We need the piece that holds a small board camera in the nose of a racing quadcopter. Datum: the lens axis, in the plane of the piece, in mm.

The camera board is 32 square, stands behind on spacers 5 long, and has M2 screws on a 28 square. Its lens holder comes through to the front and needs a 17 opening. The holder's set screw, on top, needs a gap 3 wide up to 12 above the axis.

Walls 1.5 thick stand on either side, with their inner faces 32.5 apart. Each has a slot 9.46 long and 1.46 wide, centred 4 above the lens axis. That width is for a sheet of exactly 1.5: we gauge each sheet that the piece is cut from, and cut the slots 0.04 narrower than it. The piece leans back 20° there. Measured vertically, the ceiling is 16.3 above the lens centre and the floor 18.7 below.

It must hold its angle in flight without screws or glue. Make it as light as you can. 3,000 a year.

A flat plate is enough, because the walls' slots already set the angle. It is routed from phenolic laminate, 1.5 mm thick, and weighs under 2 g.

The body is 32.5 mm wide, so its shoulders stop on both walls. A tab 9.5 mm long on each side is 0.04 mm longer and thicker than its slot and is pressed in. Lead-ins of 0.3 mm start it, and round notches beside the tabs let the shoulders seat.

The height of 33 mm takes the 28 mm screw square with 1.4 mm of laminate outside the holes, and 1.15 mm at the sides. That is thin, but the width is fixed. Leaning back 20°, the plate clears the ceiling by 0.5 mm. The 17 mm lens hole runs into a 3 mm notch for the set screw.

CAD program (build123d, mm):

```python
"""Camera carrier."""

from build123d import *

PLATE_T = 1.5
M2_CLEAR = 2.2
TAB_LEAD = 0.3  # lead-in at the tabs' corners and along one face
RELIEF_D = 1.6  # lets a shoulder seat beside its tab
SIDE_X = 17
CARRIER_TAB_UP = 4  # the tabs stand above the lens, which is set low so that the camera's upper screws clear the top plate
CARRIER_W = 2 * SIDE_X - PLATE_T  # its shoulders stop on the side plates
CARRIER_H = 33
CARRIER_CORNER = 2
CARRIER_TAB_L = 9.5
CAMERA_PITCH = 28  # the 28 x 28 M2 pattern of 32 mm board cameras, which stand behind the carrier on 5 mm spacers
LENS_HOLE_D = 17  # passes the M12 lens holder of a board camera
LENS_NOTCH_W, LENS_NOTCH_TOP = 3, 12  # for the holder's set screw


def tab(length):
    """A tab that stands along +Y from the origin, with lead-in corners."""
    with BuildSketch() as face:
        Rectangle(length, PLATE_T, align=(Align.CENTER, Align.MIN))
        chamfer(face.vertices().group_by(Axis.Y)[-1], TAB_LEAD)
    return face.sketch


def tab_reliefs(length):
    """The two notches in the shoulder beside such a tab."""
    with BuildSketch() as face:
        with GridLocations(length + RELIEF_D, 0, 2, 1):
            Circle(RELIEF_D / 2)
    return face.sketch


def tab_ends(plate, axis):
    """The upper edges of the tabs that stand out both ways along that axis."""
    edges = plate.faces().sort_by(Axis.Z)[-1].edges().group_by(axis)
    return edges[0] + edges[-1]


with BuildPart() as carrier:
    with BuildSketch():
        RectangleRounded(CARRIER_W, CARRIER_H, CARRIER_CORNER)
        with Locations((0, CARRIER_TAB_UP)), PolarLocations(CARRIER_W / 2, 2):
            add(tab(CARRIER_TAB_L), rotation=-90)
            add(tab_reliefs(CARRIER_TAB_L), rotation=-90, mode=Mode.SUBTRACT)
    extrude(amount=PLATE_T)
    chamfer(tab_ends(carrier, Axis.X), TAB_LEAD)
    with BuildSketch():
        Circle(LENS_HOLE_D / 2)
        with Locations((0, LENS_NOTCH_TOP / 2)):
            SlotOverall(LENS_NOTCH_TOP, LENS_NOTCH_W, rotation=90)
    extrude(amount=PLATE_T, mode=Mode.SUBTRACT)
    with GridLocations(CAMERA_PITCH, CAMERA_PITCH, 2, 2):
        Hole(M2_CLEAR / 2)

result = carrier.part
```
